Locks a grill basket by holding its two handles together. Datum: x from the basket's front bar, z from the axis of the lower handle.

- Lower handle: two 3.2 mm stainless wires at y = ±15, z = 0, joined by a round bend at the rear. The part goes on over that bend and slides along the wires.
- Upper handle: the same wire at y = ±15. Its axis is at z = 8.5 at x = 177, falls by 1.7° to x = 190, then by 3.8° to its round tip at x = 276.
- Locked place: front edge at x = 177. The upper wires should be under spring load there, about 22 N between them.
- Front stop: a cross bar at x = 169. Rear stop: a grip 34 mm wide and 18 mm thick, from x = 363; the part must not pass it.
- The table is 9 mm below z = 0.
- Moved by a gloved hand with up to 25 N. Hot, wet, near food.
- 100,000 a year.

A flat sleeve does this in one piece. It is 304 stainless strip, 0.8 mm thick, cut in a die and wrapped round a mandrel, then tumbled and polished so that no burr drags on the wires.

Inside it is 37 mm wide, which passes the 33.2 mm handle, and 12 mm high, which the 18 mm grip cannot enter. The lower wires nest in its 5 mm corners. With the upper wires in the top corners, it allows 8.1 mm between axes. At x = 177 they want 8.5 mm, so they are pressed down and the collar is held by friction.

The butt seam is welded, so that it does not open under a hard push. It lies in the middle of the floor, out of sight and away from the wires. Four short beads are pressed into the floor.

The part in CadQuery (millimetres):

```python
"""Collar. Here x = 0 is its front edge, which locks at the brief's x = 177,
and z = 0 is its mid-height, 4.05 mm above the axis of the lower handle."""

import cadquery as cq

COLLAR_LENGTH = 11
COLLAR_WIDTH = 37
COLLAR_HEIGHT = 12
COLLAR_R = 5
COLLAR_T = 0.8  # stock strip
SEAM_GAP = 0.1
BEADS, BEAD_PITCH = 4, 6  # pressed into the floor
BEAD_LENGTH, BEAD_WIDTH, BEAD_HEIGHT = 6, 1, 0.5

collar = (
    cq.Workplane("YZ")
    .rect(COLLAR_WIDTH + 2 * COLLAR_T, COLLAR_HEIGHT + 2 * COLLAR_T)
    .extrude(COLLAR_LENGTH)
    .edges("|X")
    .fillet(COLLAR_R + COLLAR_T)
)
bore = (
    cq.Workplane("YZ")
    .rect(COLLAR_WIDTH, COLLAR_HEIGHT)
    .extrude(COLLAR_LENGTH)
    .edges("|X")
    .fillet(COLLAR_R)
)
seam = (
    cq.Workplane("YZ")
    .center(0, -COLLAR_HEIGHT / 2)
    .rect(SEAM_GAP, COLLAR_HEIGHT)
    .extrude(COLLAR_LENGTH)
)
beads = (
    cq.Workplane("XY", origin=(COLLAR_LENGTH / 2, 0, -COLLAR_HEIGHT / 2))
    .rarray(BEAD_PITCH, BEAD_PITCH, 1, BEADS)
    .rect(BEAD_LENGTH + 2 * BEAD_HEIGHT, BEAD_WIDTH + 2 * BEAD_HEIGHT)
    .extrude(BEAD_HEIGHT, taper=45)
)

result = (
    collar.cut(bore)
    .cut(seam)
    .union(beads)
    .cut(beads.translate((0, 0, -COLLAR_T)))
)
```
